Each rear side bay of a reach truck needs a floor, 400 a year, whose underside lies 125 mm above the ground; x runs forward and y outward from the steering axis. Its room ends at a leg plate whose inner face is at y 505 from x 186 forward; it is welded to a rib at y 247, a bulkhead at x 244, and a skirt with its inner face at y 625 and, behind, on a 1,740 mm arc about (1525, 0), with a corner radius of 80. It carries up to 320 kg of ballast and, on an M16 screw from below at (25, 575), a prop that may push up with 27 kN; a scanner's pocket needs the corner behind x −35 and outside y 590 free.

The prop's 27 kN decides the thickness, as the ballast weighs only 3 kN. The plate spans 378 mm from rib to skirt, and the prop stands 50 mm from the skirt, so the bending moment is 27 × 50 × 328 / 378 = 1.17 kN m. Spread over 150 mm of width, less the screw hole, a 19.05 mm plate sees about 145 MPa. Half that thickness would see four times as much and yield.

Mild steel S235 is enough, laser cut, drilled and tapped. The M16 thread runs through the full plate, 1.2 diameters long.

The outline follows rib, bulkhead, leg and skirt, and is welded to all but the leg. The scanner's corner is cut away behind x −30 and outside y 585, with a 12 mm radius inside. The plate is flat and has no countersinks, so one piece turned over serves the other side.

The part in build123d (millimetres):

```python
"""Sole. The floor of a side bay. z = 0 is the middle of the plate's thickness, 134.5 mm above the ground."""

import math
from build123d import *

T10 = 9.53
T19 = 19.05
T25 = 25.4
WHEELBASE, HALF = 1525, 635
STERN_R, STERN_ANGLE, CORNER_R = 1750, 18.5, 90  # the rear is an arc about the middle of the load axle
LEG_X = 186
BULK_X = 244
LEG_Y = 505
RIB_Y = 222
FOOT_AT = (25, 575)
WINDOW_X = -30
POCKET_Y = 585
WAYS = {"x": (1, 0, 0), "y": (0, 1, 0), "z": (0, 0, 1), "-x": (-1, 0, 0), "-y": (0, -1, 0), "-z": (0, 0, -1)}
HERE = Location()


def rect(u0, u1, v0, v1, r=0):
    return [(u0, v0, r), (u1, v0, r), (u1, v1, r), (u0, v1, r)]


def outline(corners):
    """A sketch through corners (u, v), or (u, v, radius) where they are rounded."""
    points, runs = [Vector(*c[:2]) for c in corners], []
    for k, (p, c) in enumerate(zip(points, corners)):
        if len(c) > 2 and c[2]:
            a, b = (points[k - 1] - p).normalized(), (points[(k + 1) % len(points)] - p).normalized()
            half = math.acos(a.dot(b)) / 2
            back = c[2] / math.tan(half)
            runs.append((p + a * back, p + (a + b).normalized() * (c[2] / math.sin(half) - c[2]), p + b * back))
        else:
            runs.append((p,))
    edges = []
    for before, run in zip(runs[-1:] + runs, runs):
        if (run[0] - before[-1]).length > 1e-5:
            edges.append(Edge.make_line(before[-1], run[0]))
        if len(run) == 3:
            edges.append(Edge.make_three_point_arc(*run))
    return Face(Wire(edges))


def inset(line, by):
    """An open line of corners, moved to its left."""
    points = [Vector(*c[:2]) for c in line]
    lefts = [Vector(0, 0, 1).cross((b - a).normalized()) for a, b in zip(points, points[1:])]
    moved = []
    for c, p, a, b in zip(line, points, lefts[:1] + lefts, lefts + lefts[-1:]):
        q = p + (a + b) * (by / (1 + a.dot(b)))
        moved.append((q.X, q.Y, c[2] - by * math.copysign(1, a.cross(b).Z) if len(c) > 2 and c[2] else 0))
    return moved


def stern(by, front):
    """The plan of the rear, from the left side round to the right, `by` inside the skirt's face."""
    apex = WHEELBASE - STERN_R / math.cos(math.radians(STERN_ANGLE))
    corner = apex + HALF * math.tan(math.radians(STERN_ANGLE))
    return inset([(front, HALF), (corner, HALF, CORNER_R), (apex, 0, STERN_R), (corner, -HALF, CORNER_R), (front, -HALF)], by)


def prism(axis, a, b, sketch, mode, at=HERE):
    """Extrudes from a to b. Sketches across x are drawn in (y, z), across y in (x, z), across z in (x, y)."""
    plane = {"x": Plane.YZ.offset(a), "y": Plane.XZ.offset(-a), "z": Plane.XY.offset(a)}[axis]
    way = (Location((0, 0, 0), at.orientation) * Pos(WAYS[axis])).position
    extrude(sketch.moved(at * Location(plane)), amount=b - a, dir=way, mode=mode, clean=False)


def discs(d, points):
    return Sketch([Face(Wire.make_circle(d / 2, Plane((u, v, 0)))) for u, v in points])


def pad(axis, a, b, corners, at=HERE):
    prism(axis, a, b, outline(corners), Mode.ADD, at)


def cut(axis, a, b, corners, at=HERE):
    prism(axis, a, b, outline(corners), Mode.SUBTRACT, at)


def trim(axis, a, b, corners):
    prism(axis, a, b, outline(corners), Mode.INTERSECT)


def holes(axis, a, b, d, points=((0, 0),), at=HERE):
    prism(axis, a, b, discs(d, points), Mode.SUBTRACT, at)


with BuildPart() as p:
    pad("z", -T19 / 2, T19 / 2, stern(T10, BULK_X))
    trim("z", -T19, T19, [(-300, RIB_Y + T25), (BULK_X, RIB_Y + T25), (BULK_X, LEG_Y), (LEG_X, LEG_Y), (LEG_X, 700), (-300, 700)])
    holes("z", -T19, T19, 16, [FOOT_AT])
    cut("z", -T19, T19, rect(-300, WINDOW_X, POCKET_Y, 700, 12))

result = p.part
```
